- Isolates a camera gimbal from a drone's rotors; 40,000 a year.
- Four share the job. They hang a mass of 230 g from an upper plate, so each is pulled with about 0.56 N at rest.
- Plates: both 1.5 mm thick, facing each other 13 mm apart, with an 8 mm round hole in each for the isolator, on one axis.
- Rotors turn at 5,500 rpm in hover (92 Hz). The hung mass should bounce at no more than 25 Hz.
- Fitted and replaced by hand, without fasteners.
- Outdoors, from -15 to 40 °C, with the same softness throughout.

For a bounce well under 25 Hz the four together need about 4 N/mm: √(4,000 / 0.23) / 2π = 21 Hz. That is 1 N/mm each, far softer than a solid plug of this size, so the body is a hollow bulb, 17 mm across with a 1.3 mm wall. Silicone of 40 Shore A keeps its softness in frost better than most rubbers.

At rest each ball stretches only about 0.6 mm, so the plates stay nearly at their drawn gap. Each end has an 8 mm neck, 1.5 mm long, that fills the plate's hole, and a 12 mm flange, 2 mm thick, that buttons through and holds the pull. Shoulders on the bulb bear on the plates' inner faces.

A 5.5 mm bore runs right through. It lets the flange fold inward while it is pushed through the hole, and lets the moulding be stripped off its core. The stiffness is an estimate, to be measured on first mouldings.

CAD program (FreeCAD, mm):

```python
"""Damper ball. A hollow bulb of 40 Shore A silicone, 1 N/mm: on four of them the gimbal bounces at 21 Hz, a quarter of the rotors' speed in hover."""

import math

import FreeCAD as App
import Part
from FreeCAD import Vector

PLATE_SHEET = 1.5
DAMPER_GAP = 13
DAMPER_D, DAMPER_NECK_D, DAMPER_FLANGE_D, DAMPER_FLANGE_T, DAMPER_BORE, DAMPER_WALL = 17, 8, 12, 2, 5.5, 1.3


def damper_hollow():
    height = DAMPER_GAP - 2 * DAMPER_WALL
    sphere = Part.makeSphere(DAMPER_D / 2 - DAMPER_WALL)
    box = Part.makeBox(DAMPER_D, DAMPER_D, height, Vector(-DAMPER_D / 2, -DAMPER_D / 2, -height / 2))
    return sphere.common(box)


seat, neck = DAMPER_GAP / 2, DAMPER_GAP / 2 + PLATE_SHEET
top = neck + DAMPER_FLANGE_T
rounding = 0.8
bulge = Part.Arc(Vector(DAMPER_NECK_D / 2 + 1.5, 0, -seat), Vector(DAMPER_D / 2, 0, 0),
                 Vector(DAMPER_NECK_D / 2 + 1.5, 0, seat)).toShape()
bore = Part.makeLine(Vector(DAMPER_BORE / 2, 0, top), Vector(DAMPER_BORE / 2, 0, -top))

flange_side = Part.makePolygon([
    Vector(DAMPER_NECK_D / 2 + 1.5, 0, seat), Vector(DAMPER_NECK_D / 2, 0, seat), Vector(DAMPER_NECK_D / 2, 0, neck),
    Vector(DAMPER_FLANGE_D / 2, 0, neck), Vector(DAMPER_FLANGE_D / 2, 0, top - rounding)])
offset = rounding * (1 - math.sqrt(0.5))
flange_round = Part.Arc(Vector(DAMPER_FLANGE_D / 2, 0, top - rounding),
                        Vector(DAMPER_FLANGE_D / 2 - offset, 0, top - offset),
                        Vector(DAMPER_FLANGE_D / 2 - rounding, 0, top)).toShape()
flange_top = Part.makeLine(Vector(DAMPER_FLANGE_D / 2 - rounding, 0, top), Vector(DAMPER_BORE / 2, 0, top))

half = flange_side.Edges + [flange_round, flange_top]
mirrored = [e.mirror(Vector(0, 0, 0), Vector(0, 0, 1)) for e in reversed(half)]
outline = Part.Wire([bulge] + half + [bore] + mirrored)
ball = Part.Face(outline).revolve(Vector(0, 0, 0), Vector(0, 0, 1), 360)
ball = ball.cut(damper_hollow())

result = ball
Part.show(result)
```
